A mains cord 7 mm thick enters a hand tool, and tugs on it must not reach the terminals. Inside the body the cord lies in a half-round trough in a flat plastic frame, whose face is 1.25 mm above the cord's axis. Two cross ribs in the trough, 5 mm apart and 0.8 mm high, press on the cord from below. Midway between them, at 7.5 mm on either side of the cord's axis, are posts with pilot holes for 3.9 mm tapping screws. This part holds the cord down there against pulls of about 100 N and twisting. The tool is double insulated, and the covering cap leaves a radius of some 23 mm round the cord, except on this part's side, where its ribs come down to 15 mm above the cord's axis; 2,000 a year.

Friction from a flat bar would depend on how tight the screws are, so I shape the squeeze into the part. The groove is placed to press the cord by 1 mm when the bar sits flat on the frame. One rib across it, 1.5 mm wide, bites 0.8 mm deeper. It falls between the two ribs of the trough, so the cord is kinked over three points and cannot slide straight through. The hold at 100 N is to be tested.

The bar is 23 × 8 × 4 mm with round ends and keeps 2.75 mm over the groove. Two 4.2 mm holes clear the screws. It is moulded in glass-filled nylon, PA6-GF30, which insulates and is stiff enough to hold its squeeze, with 1° of draft on its sides.

CAD program (FreeCAD, mm):

```python
"""Cord clamp. z = 0 is the frame's face, 1.25 above the cord's axis; the cord runs along y."""

import math

import FreeCAD as App
import Part
from FreeCAD import Vector

WALL, DRAFT = 2.5, 1
CLAMP = (4, 23, 8)
CLAMP_SCREW = 7.5
CORD_D = 7
CORD_RIB = (1.5, 0.8)

height, length, width = CLAMP
end = (length - width) / 2
r_bottom = width / 2
r_top = r_bottom - height * math.tan(math.radians(DRAFT))

profile = Part.makePolygon([
    Vector(-end, -r_bottom, 0),
    Vector(-end, r_bottom, 0),
    Vector(-end, r_top, height),
    Vector(-end, -r_top, height),
    Vector(-end, -r_bottom, 0),
])
middle = Part.Face(profile).extrude(Vector(2 * end, 0, 0))
half_cone = Part.makeCone(r_bottom, r_top, height, Vector(0, 0, 0), Vector(0, 0, 1), 180)
right = half_cone.rotated(Vector(0, 0, 0), Vector(0, 0, 1), -90).translated(Vector(end, 0, 0))
left = half_cone.rotated(Vector(0, 0, 0), Vector(0, 0, 1), 90).translated(Vector(-end, 0, 0))
clamp = middle.multiFuse([right, left]).removeSplitter()

cord = Part.makeCylinder(
    CORD_D / 2,
    20,
    Vector(0, -10, -WALL / 2 - 1),  # squeezes the cord by 1
    Vector(0, 1, 0),
)
rib = Part.makeBox(
    CORD_D,
    CORD_RIB[0],
    2 * CORD_RIB[1],
    Vector(-CORD_D / 2, -CORD_RIB[0] / 2, CORD_D / 2 - WALL / 2 - 1 - CORD_RIB[1]),
)

screws = [
    Part.makeCylinder(4.2 / 2, height + 2, Vector(x, 0, -1))
    for x in (-CLAMP_SCREW, CLAMP_SCREW)
]

result = clamp.cut(cord).fuse(rib).cut(screws).removeSplitter()
Part.show(result)
```
